Three supply cables of up to 25 mm² enter a busbar module here, from the front. The part houses their spring clamps. Heights are from the module's bottom edge, depths from its front face.

- Copper links, 12 wide, have clamping faces at heights 100.2, 62.2 and 24.2. The clamps' edges stand 29, 35.5 and 38.5 in front of the face.
- Each spring is 14 wide. Its loop is 7.5 inside, centred 28 behind the edge and 7.25 below the clamping face. Its knee hangs 20 below that face.
- A 5.5 screwdriver lifts the knee until the edge is 9 above the link, and must stay there by itself.
- A gauge of 8.2 must pass to the clamp; a test finger must not reach metal.
- Springs and links are laid in from the left, then a lid closes that side.
- The module's right side has two lips, at heights 24.3 to 26.5 and 108.7 to 110.5, entered from the front.
- Three busbars, 2 thick and centred at heights 80, 92 and 104, run out of that side. The links are welded to them.
- The lid has a pawl that catches in the module's side. A cover, screwed to the module afterwards, reaches back to depth 14.2 at heights from 106.2 up.
- Loads: 135 N pull on a cable, 100 N sideways push at the mouths.
- At most 18.7 beyond the module's right side, into which keys and a toe may reach.

The clamps are laid in from the left, so the tower is an open box, injection moulded and drawn sideways. One slide forms the cable funnels and tool holes, and another, from the back, the grooves of the keys. Flame-retardant glass-filled nylon insulates and is stiff enough for the keys.

The room inside is 15 wide for the 14 mm springs. Funnels about 13 wide narrow to a throat of 8.5, which passes the gauge. Each loop sits on a post of 5.2, tapered 2° so that the loop finds it easily.

The screwdriver enters a 6.6 × 7.8 hole. A sloping floor leads it under the knee and a ramp lifts it, so the blade stays. Ledges 0.1 above the links hold them against this push, and a wall stops the spring from being lifted too far. The floors continue to the back as partitions between phases.

Two rigid hooked keys have grooves tapered 0.5°, which wedge on the module's lips without play. They hold the tower sideways; against the cables' pull it is held by the lid's pawl and by a toe behind the module's screwed cover. Five barbs round the open side take the lid.

The model, in FreeCAD:

```python
"""Tower. x = 0 is the module's middle, y = 0 its front face and z = 0 its bottom edge. The base is the module's body, with its right side at x = 45."""

import FreeCAD as App
import Part
from FreeCAD import Vector
from math import cos, degrees, pi, radians, sin, tan

DRAFT, WALL, RIB, PLAY, WELD_PLAY, PAST = 0.5, 1.5, 1.2, 0.1, 0.3, 3
HALF = 45
HEIGHT = 113.5
DEPTH = 28.5
SKIN = 26.5
TOP_Y = 25.9
TROUGH_FLOOR = 25
ROOT = 1.6
KEY_X = (41.2, 43.4)
KEY_Y = 19.5
KEY_Z = (24.3, 26.5, 29)
RAIL_Y = 24.5
RAIL_Z = 30.7
RAIL_W = 35
LIP = 1.8
LIP_Z = RAIL_Z + RAIL_W - LIP
HOOD_Y = (-24.5, 14.2)
SKIRT_Z = 106.2
TOWER_X, TOWER_MID, TOWER_NOSE, LID = (45.2, 63.5), 54.5, -56, 1.8
TOWER_FRONT = [(-42, HEIGHT), (-53.8, 40.5), (-53.6, 0)]
TOWER_BACK = [(-2, 0), (-2, 25.5), (RAIL_Y, 25.5), (RAIL_Y, 75), (DEPTH, 75), (27.8, 106.5), (SKIN, HEIGHT)]  # clears the panel while the base is tilted on
TOWER_RIBS = [(-53.9, 40.5), (-49.9, 78.3)]
SNAPS = [((-49.7, 78.3), -9.5, 5, -1), ((-50.5, 0), 90, 4, -1), ((-5.8, 0), 90, 5, 1),
         ((RAIL_Y, 30.5), 180, 7.4, -1), ((RAIL_Y, 65.3), 180, 5.5, 1)]  # place, way in, window's length; the last value is for the lid only
SNAP_X = TOWER_X[0] + (LID - PLAY) / 2
SNAP_W = 2.8
TOP_KEY_X, TOP_KEY_Z, KEY_FRONT, STOUT = (39.7, 42.7), (106, 108.7, 110.5), WALL + PLAY, 2.5
KEYS = [(KEY_X, KEY_Y, (25.5, 28.8), KEY_Z[1::-1], -1), (TOP_KEY_X, TROUGH_FLOOR, (TOP_KEY_Z[0], 110.2), TOP_KEY_Z[1:], 1)]  # hook, end, height, edge and root of the base's lip, way the hook points
SHIELD_X, SHIELD_Y, SHIELD_Z = 40.2, (TROUGH_FLOOR - 1.8, TROUGH_FLOOR), 75.1
PAWL_Y = (4.6, 21)
PAWL_Z = (44.4, 51.4)
CAP_X = 33.8
END_WALL_X = (32.3, 33.5)
CABLE_Z, MOUTH_Y, CABLE_W, CABLE_H, FUNNEL_H = (104.5, 66.5, 28.5), (-46, -52.5, -54.5), 13.1, 13.6, 16.4
TOOL_W, TOOL_H, TOOL_DROP = 6.6, 7.8, 21.5
WEDGE_Y = [(-16, -9.4), (-22.8, -12.5), (-21.8, -11.8)]
CLAMP_Y = (-29, -35.5, -38.5)
CLAMP_T = 0.75
LOOP_L = 28
LOOP_R = 4.5
POST = 5.2
POST_SHIFT = 0.4
OPEN_STOP = 7.35
CABLE_STOP = 18
THROAT, THROAT_Z, THROAT_Y, TAPER = 8.5, 0.4, 7, 2.4  # passes the gauge of 8.2 and stops a finger short of the spring
TOOL_FLOOR = [(-13.3, 0), (-1, -1.9), (7, -3), (10.5, -1.7), (13, -0.8), (24, 1.3), (29.5, 1.3)]
TOOL_ROOF, TOOL_GUIDE, FLOOR_T = (-3.3, 6.5), 2.2, 1.4
PARTITIONS = [[(11.7, 97.7)], [(-1, 52.5), (11, 85.5)], [(-7.3, 10.3)]]  # the floors run on between the phases
BAR_Z = (104, 92, 80)
BAR_T = 2
BAR_W = 10
BAR_Y, LOOP_Z = TROUGH_FLOOR - BAR_W, -BAR_T - CLAMP_T - LOOP_R
LINK_DROP = 4.3
TIP = 3


def at_x(x, u, v):
    return Vector(x, u, v)


def at_y(y, u, v):
    return Vector(u, y, v)


def rect(u0, u1, v0, v1):
    return [(u0, v0), (u1, v0), (u1, v1), (u0, v1)]


def span(middle, width):
    return middle - width / 2, middle + width / 2


def shifted(path, depth, closed=False):
    """A line of corners, moved to its right."""
    ends = path[1:] + path[:1] if closed else path[1:]
    normals = [(Vector(*b) - Vector(*a)).normalize().cross(Vector(0, 0, 1)) for a, b in zip(path, ends)]
    if closed:
        pairs = zip(normals[-1:] + normals[:-1], normals)
    else:
        pairs = zip(normals[:1] + normals, normals + normals[-1:])
    mitres = [(a + b) * (depth / (1 + a.dot(b))) for a, b in pairs]
    return [(u + mitre.x, v + mitre.y) for (u, v), mitre in zip(path, mitres)]


def band(path, near, far):
    """A strip from near to far under a line of corners."""
    return shifted(path, far) + shifted(path, near)[::-1]


def flat(corners):
    """A thin plate in the XY plane, for joining profiles."""
    return Part.Face(Part.makePolygon([Vector(*c) for c in corners + corners[:1]])).extrude(Vector(0, 0, 1))


def leaning(length, angle=DRAFT):
    """How far a drafted face leans over a length."""
    return length * tan(radians(angle))


def pull(at, start, to, corners, angle=DRAFT):
    """Extrudes a polygon from one coordinate to another, narrowing by the draft."""
    if sum(a[0] * b[1] - b[0] * a[1] for a, b in zip(corners, corners[1:] + corners[:1])) < 0:
        corners = corners[::-1]
    near = [at(start, *c) for c in corners]
    far = [at(to, *c) for c in shifted(corners, -leaning(abs(to - start), angle), True)]
    loops = [near, far] + [[near[i - 1], near[i], far[i], far[i - 1]] for i in range(len(near))]
    return Part.Solid(Part.Shell([Part.Face(Part.makePolygon(loop + loop[:1])) for loop in loops]))


def peg(start, to, place, r, angle=DRAFT):
    """Extrudes a disc along x, narrowing by the draft."""
    length = abs(to - start)
    return Part.makeCone(r, r - leaning(length, angle), length, Vector(start, *place), Vector(to - start, 0, 0))


def rim(y, centres, r):
    """Arcs about the centres of round corners, each followed by the line to the next."""
    turn = 2 * pi / len(centres)
    arcs = []
    for i, (u, v) in enumerate(centres):
        angles = [pi + turn * (i + part) for part in (0, 0.5, 1)]
        arcs.append(Part.Arc(*[Vector(u + r * cos(a), y, v + r * sin(a)) for a in angles]).toShape())
    edges = []
    for arc, following in zip(arcs, arcs[1:] + arcs[:1]):
        edges += [arc, Part.makeLine(arc.Vertexes[-1].Point, following.Vertexes[0].Point)]
    return edges


def pocket(centres, r, start, to):
    """Extrudes a profile with round corners along y, narrowing by the draft."""
    near, far = rim(start, centres, r), rim(to, centres, r - leaning(to - start))
    faces = [Part.Face(Part.Wire(near)), Part.Face(Part.Wire(far))]
    for a, b in zip(near, far):
        a0, a1 = [vertex.Point for vertex in a.Vertexes]
        b0, b1 = [vertex.Point for vertex in b.Vertexes]
        if isinstance(a.Curve, Part.Circle):
            angle = degrees(a.LastParameter - a.FirstParameter)
            faces.append(Part.makeLine(a0, b0).revolve(a.Curve.Center, a.Curve.Axis, angle))
        else:
            faces.append(Part.Face(Part.makePolygon([a0, a1, b1, b0, a0])))
    return Part.Solid(Part.Shell(faces))


def tower_outline(to, inset=0):
    """The tower's outline, extruded from the lid's side."""
    corners = [(TOWER_NOSE, 0), *TOWER_BACK, (TOWER_NOSE, HEIGHT)]
    circle = Part.Arc(*[Vector(0, *place) for place in TOWER_FRONT]).toShape().Curve
    front = peg(TOWER_X[0], to, (circle.Center.y, circle.Center.z), circle.Radius - inset)
    return pull(at_x, TOWER_X[0], to, shifted(corners, -inset, True)).common(front)


def snap_marks(near, far, width=None):
    """A rectangle at each snap of the tower, from near to far inside its outline."""
    marks = []
    for (y, z), way, length, _ in SNAPS:
        c, s = cos(radians(way)), sin(radians(way))
        marks.append([(y + u * c - v * s, z + u * s + v * c) for u, v in rect(near, far, *span(0, width or length))])
    return marks


def tool_floor(phase):
    """Corners of the wall that bears the screwdriver and parts two phases, from the front to the back."""
    y, sill, rest = CLAMP_Y[phase], CABLE_Z[phase] - TOOL_DROP, PARTITIONS[phase]
    return [(TOWER_NOSE, sill), *[(y + u, sill + v) for u, v in TOOL_FLOOR], *rest, (DEPTH, rest[-1][1])]


def tower_rooms():
    """The inside of the tower, sunk from the lid's side."""
    seat, floor = TOWER_X[0] + LID, TOWER_X[1] - WALL
    posts = [(y + LOOP_L + POST_SHIFT, z - LINK_DROP + LOOP_Z - POST_SHIFT) for y, z in zip(CLAMP_Y, CABLE_Z)]
    walls = []
    for phase, (y, z, (y0, y1)) in enumerate(zip(CLAMP_Y, CABLE_Z, WEDGE_Y)):
        sill = z - TOOL_DROP
        path = tool_floor(phase)
        roof = [(u, v + TOOL_H) for u, v in path[:2]] + [(y + TOOL_ROOF[0], sill + TOOL_ROOF[1])]
        block = flat(rect(y0 - WALL, y1 + WALL, sill - 6.4, sill + 0.5))
        walls += [
            flat(rect(TOWER_NOSE, y - THROAT_Y, *span(z, FUNNEL_H))),  # funnel
            flat(rect(TOWER_NOSE, y - TIP - 0.5, *span(z + THROAT_Z, THROAT + 2 * WALL))),  # throat
            flat(rect(y - THROAT_Y, y + 8, z + OPEN_STOP, z + OPEN_STOP + WALL)),  # stop against overtravel
            flat(rect(y + CABLE_STOP, y + CABLE_STOP + STOUT, z - LINK_DROP + 0.8, z + 11.5)),  # cable stop
            block.cut(flat(band(path[3:8], -PAST, 0))),  # block under the ramp
            flat(band(path, 0, FLOOR_T)),
            flat(band(roof, -WALL, 0)),
        ]
    walls.append(flat(rect(*SHIELD_Y, SHIELD_Z, HEIGHT)))  # roots of the shield and the keys
    walls.append(flat(rect(SHIELD_Y[0], DEPTH, BAR_Z[0] + WALL, HEIGHT)))
    for _, end, (low, high), _, _ in KEYS:
        walls.append(flat(rect(KEY_FRONT - 0.15, end + 0.15, low - 0.15, high + 0.15)))
    for z in PAWL_Z:  # ribs back the lid at its pawl's root
        walls.append(flat(rect(PAWL_Y[1], RAIL_Y, *span(z, WALL))))
    profile = walls[0].multiFuse(walls[1:]).removeSplitter()
    solids = []
    for face in profile.Faces:
        if face.BoundBox.ZMax < 0.5:
            solids.append(pull(at_x, floor, seat, [(v.X, v.Y) for v in face.OuterWire.OrderedVertexes]))
    rooms = tower_outline(floor, WALL).cut(solids)
    rooms = rooms.cut([peg(floor, seat, place, POST / 2, 2) for place in posts])  # tapered posts find the loops and hold them against the cables' pull
    rooms = rooms.fuse([peg(seat, floor, place, POST / 2 - WALL) for place in posts])
    return rooms.cut(terminal_ribs())


def terminal_ribs():
    """Ribs on the tower's wall, and mirrored on its lid."""
    floor, top = TOWER_X[1] - WALL, TOWER_MID + THROAT / 2
    ribs = []
    for y, z in zip(CLAMP_Y, CABLE_Z):  # ledges hold the links against the screwdriver's push
        low = z - LINK_DROP + PLAY
        ledge = pull(at_x, floor, top, rect(y + 4, y + CABLE_STOP - WALL, low, low + LID))
        edges = [e for e in ledge.Edges if e.CenterOfMass.x < top + 0.01 and e.Length > 5]
        ribs.append(ledge.makeChamfer(0.5, edges))
    for phase in range(3):  # guides of its shank
        guide = band(tool_floor(phase)[1:3], -TOOL_GUIDE - RIB, -TOOL_GUIDE)
        ribs.append(pull(at_x, floor, TOWER_MID + TOOL_W / 2 + PLAY, guide))
    return ribs


def tower_openings():
    """Cable funnels, probe notches and tool holes, sunk from the front."""
    r = 2.6
    holes = []
    for face, y, z in zip(MOUTH_Y, CLAMP_Y, CABLE_Z):
        bottom = y - THROAT_Y - TAPER
        funnel = rect(*span(TOWER_MID, CABLE_W - 2 * r), *span(z, CABLE_H - 2 * r))
        throat = rect(*span(TOWER_MID, THROAT - 2 * r), *span(z + THROAT_Z, THROAT - 2 * r))
        holes.append(pocket(funnel, r, TOWER_NOSE, bottom))
        holes.append(pocket(throat, r, y - THROAT_Y, y - TIP))
        rims = [rim(bottom, funnel, r - leaning(bottom - TOWER_NOSE)), rim(y - THROAT_Y, throat, r)]
        holes.append(Part.makeLoft([Part.Wire(edges) for edges in rims], True, True))
        notch = [(TOWER_MID, v) for v in span(z - CABLE_H / 2, 1.8)]
        holes.append(pocket(notch, 2.7 / 2, TOWER_NOSE, face + 3.5))
        sill = z - TOOL_DROP
        holes.append(pull(at_y, TOWER_NOSE, face + 3.5, rect(*span(TOWER_MID, TOOL_W), sill, sill + TOOL_H)))
    return holes


def tower_windows():
    """The windows in the side wall, which reach down to the barbs."""
    return [pull(at_x, TOWER_X[1], SNAP_X, mark) for mark in snap_marks(1.3, 4.8)]


def key_grooves():
    """Tapered grooves that wedge on the base's two lips without play."""
    lean = leaning(DEPTH)
    return [pull(at_y, DEPTH, KEY_FRONT - 1, rect(x[1] - lean, HALF + lean - 0.04, edge - way * lean, root))
            for x, _, _, (edge, root), way in KEYS]


tower = tower_outline(TOWER_X[1]).fuse([peg(*TOWER_X, place, 1.7 / 2) for place in TOWER_RIBS])
tower = tower.cut(tower_rooms())

# barbs with a lead-in
tower = tower.fuse([pull(at_x, SNAP_X, TOWER_X[0], mark, 30) for mark in snap_marks(0.7, WALL + 0.55, SNAP_W)])

# cored wedges under the tool floors
wedges = []
for (y0, y1), z in zip(WEDGE_Y, CABLE_Z):
    corners = [(y0, 0), (y1, 0), (y1, 2.7), (y1 - 0.8, 3.5), (y1 - 2.5, 3.5), (y0 + 1.5, 2), (y0, 1.2)]
    corners = [(u, v + z - TOOL_DROP - 5) for u, v in corners]
    wedges.append(pull(at_x, TOWER_X[1], TOWER_X[0] + LID + WALL, corners))
tower = tower.cut(wedges)

added = []
for x, end, z, _, _ in KEYS:  # two rigid hooked keys slide into the base from the front
    added.append(pull(at_x, TOWER_X[0] + LID, x[0] + 0.25, rect(KEY_FRONT, end, *z)))
added.append(pull(at_x, KEY_X[1], KEY_X[0] + 0.25, rect(KEY_FRONT + PLAY, KEY_Y - PLAY, KEY_Z[0] + 0.3, KEY_Z[1])))
for end, x in ((TROUGH_FLOOR - PLAY, CAP_X + 0.3), (BAR_Y + 1.8, END_WALL_X[0])):  # the screwed cover holds this toe down
    added.append(pull(at_x, TOP_KEY_X[0] + 0.25, x, rect(HOOD_Y[1], end, SKIRT_Z, TOP_KEY_Z[2] - 0.5)))

# a shield behind the bars laps the seam: 9 of creepage to the panel
heights = [SHIELD_Z, SKIRT_Z + 1]
for above, below in zip(BAR_Z, BAR_Z[1:]):
    heights += span((above + below) / 2, ROOT + WELD_PLAY)
heights.sort()
for low, high in zip(heights[::2], heights[1::2]):
    added.append(pull(at_x, TOWER_X[0] + LID, SHIELD_X, rect(SHIELD_Y[0] + 0.15, SHIELD_Y[1] - 0.15, low, high)))

# pads bear on the base's drafted side
for pad in (rect(RAIL_Y - WALL + PLAY, RAIL_Y - PLAY, RAIL_Z + 3, LIP_Z - 2),
            rect(RAIL_Y - 3, TOP_Y, HEIGHT - WALL + PLAY, HEIGHT - 0.3)):
    added.append(pull(at_x, TOWER_X[0], HALF - 0.2, pad))
tower = tower.fuse(added).removeSplitter()

result = tower.cut(tower_openings() + tower_windows() + key_grooves()).removeSplitter()
Part.show(result)
```
